A heated pan hangs in a round steel shroud of 450 mm outside diameter and 2 mm wall, and tilts on two aligned supports. One is the drive shaft. This part is the other, the plain one: it joins the shroud to a ball bearing of 50 mm bore and 12 mm width. The shroud has a 48 mm hole for it. A fixed post stands 17 mm from the shroud's wall, and the bearing lies in between, in a 15 mm thick housing on the post. The bearing's ring may shift along its housing, since the shroud grows with heat. The whole pan with food weighs 18 kg. Steam and hose water are all around. 500 a year.

It is a short journal with a spigot. The journal is 50 mm in diameter and 14.5 mm long. That takes the 12 mm bearing and leaves 2.5 mm to the post. The shroud would meet the bearing's housing first, so the room for growth is 2 mm. An 0.8 mm chamfer leads the bearing on.

The spigot is 47.8 mm and reaches 10 mm into the 48 mm hole. Its 0.2 mm of play lets the journal be lined up with the drive shaft before it is welded. The shoulder stops on the outside of the shroud and sets the depth.

Even all 18 kg, at 8.5 mm from the wall, bends it with only 1.5 N·m. So it can be hollow: a 42 mm bore leaves 4 mm of wall at the journal and 2.9 mm at the spigot, closer to the 2 mm sheet it is welded to. A separate disc shuts the bore against water.

It is turned from 304 tube, which welds to the shroud and doesn't rust.

The model, in CadQuery:

```python
"""Trunnion, drawn from its end at the post (z = 0) toward the shroud. Its hole in the shroud is drilled in line with the drive shaft once that and the shroud's other parts are welded; it is welded last."""

import cadquery as cq

WOK = cq.Vector(420, 262, 1055)  # where the tilt axis meets the pan's axis; y counts from the post's far side
SHROUD_R = 225
TRUNNION_D = 50
TRUNNION_BORE = 42
TRUNNION_IN = 10
TRUNNION_HOLE = 48
TRUNNION_FLOAT = 2.5
POST_T = 20


TRUNNION_SPIGOT = TRUNNION_HOLE - 0.2

shoulder, seat, spigot = WOK.y - SHROUD_R - POST_T - TRUNNION_FLOAT, TRUNNION_D / 2, TRUNNION_SPIGOT / 2
end = shoulder + TRUNNION_IN

# outline of (radius, z), revolved about z
trunnion = (
    cq.Workplane("XZ")
    .polyline([
        (TRUNNION_BORE / 2, 0),
        (seat - 0.8, 0),
        (seat, 0.8),
        (seat, shoulder),
        (spigot, shoulder),
        (spigot, end - 0.5),
        (spigot - 0.5, end),
        (TRUNNION_BORE / 2, end),
    ])
    .close()
    .revolve(360, (0, 0, 0), (0, 1, 0))
)

result = trunnion
```
